This ring stops a high-pressure gas tube from being blown out of its fitting. It sits behind the seal and touches no process gas. Measure from the rear face of the front ferrule, outward.

- **Front ferrule:** rear cone 30° to the axis, 7.9 mm at the mouth, 6.5 mm bore. This part's nose goes in and must be bent onto the tube.
- **Nut:** a 9.35 mm pocket from 1.4 to 2.0 mm, then a drive face 75° to the axis that reaches the 6.5 mm tube hole at 2.4 mm.
- **Tube:** 6.35 mm, stainless, up to 200 HV, pushed in from the nut side, sometimes with the nut eased.
- **Motion:** the two ferrules close by about 0.6 mm, 0.7 mm at most, and must not meet elsewhere.
- **Loads:** about 19 kN in tightening (estimate); the tube then pushes out with 2.2 kN, and 8.9 kN in the overload test.
- **Temperature:** −23 to 204 °C.
- **Quantity:** 5,000 a year.

To bite a 200 HV tube the nose must be far harder. 17-4PH is turned first, then aged to 44 HRC, about 430 HV. Ageing shrinks it by only about 0.05%, so nothing is ground afterwards. It isn't tumbled, which keeps the biting edge sharp.

The nose is 7.3 mm across with a 25° flank, so the 30° cone catches its tip and turns it inward. Behind it runs a neck 7.8 mm across, 0.65 mm thick in the wall, which can hinge. The neck ends 1.7 mm from the nose. With the nose 0.52 mm inside the cone, that leaves 1.18 mm ahead of the flange for the 0.7 mm of closing.

The flange is 9.2 mm, 0.075 clear a side in the pocket, which holds the ring in line with the tube hole. Its rear face is 75°, flat against the drive face.

A 30° lead-in, 7.3 mm wide, guides the tube into the 6.5 mm bore and removes the cut-off burr.

The model, in CadQuery:

```python
"""Back ferrule. z runs outward from its nose, which starts 0.52 mm inside the front ferrule's rear face."""

from math import radians, tan
import cadquery as cq

TUBE_BORE = 6.5  # takes 1/4 in tube to ASTM A269
FINE_EDGE = 0.1
FERRULE, FERRULE_NOSE = 9.2, 7.3  # the nose stays on the front ferrule's rear cone through the tightening
BACK_LENGTH, BACK_NOSE_ANGLE = 2.8, 25
BACK_NECK, BACK_NECK_LENGTH = 7.8, 1.7  # keeps the flange off the swaged front ferrule
LEAD_IN, LEAD_ANGLE = 7.3, 30  # rear mouth of the back ferrule, which finds the tube when the nut is eased
DRIVE_ANGLE = 75  # face that drives the back ferrule, to the axis


def taper(large, small, angle=45):
    """Length of a cone between two diameters, at an angle to the axis."""
    return (large - small) / 2 / tan(radians(angle))


FLANGE_RIM = FERRULE - 2 * FINE_EDGE
FLANGE_END = BACK_LENGTH - taper(FLANGE_RIM, LEAD_IN, DRIVE_ANGLE)


def half_section(*points):
    """A closed profile to revolve about z, from (diameter, z) corners."""
    return cq.Workplane("XZ").polyline([(d / 2, z) for d, z in points]).close()


ferrule = half_section(
    (TUBE_BORE, 0), (FERRULE_NOSE, 0),
    (BACK_NECK, taper(BACK_NECK, FERRULE_NOSE, BACK_NOSE_ANGLE)),
    (BACK_NECK, BACK_NECK_LENGTH), (FERRULE, BACK_NECK_LENGTH),
    (FERRULE, FLANGE_END - FINE_EDGE), (FLANGE_RIM, FLANGE_END), (LEAD_IN, BACK_LENGTH),
    (TUBE_BORE, BACK_LENGTH - taper(LEAD_IN, TUBE_BORE, LEAD_ANGLE)),
).revolve(360, (0, 0, 0), (0, 1, 0))

result = ferrule
```
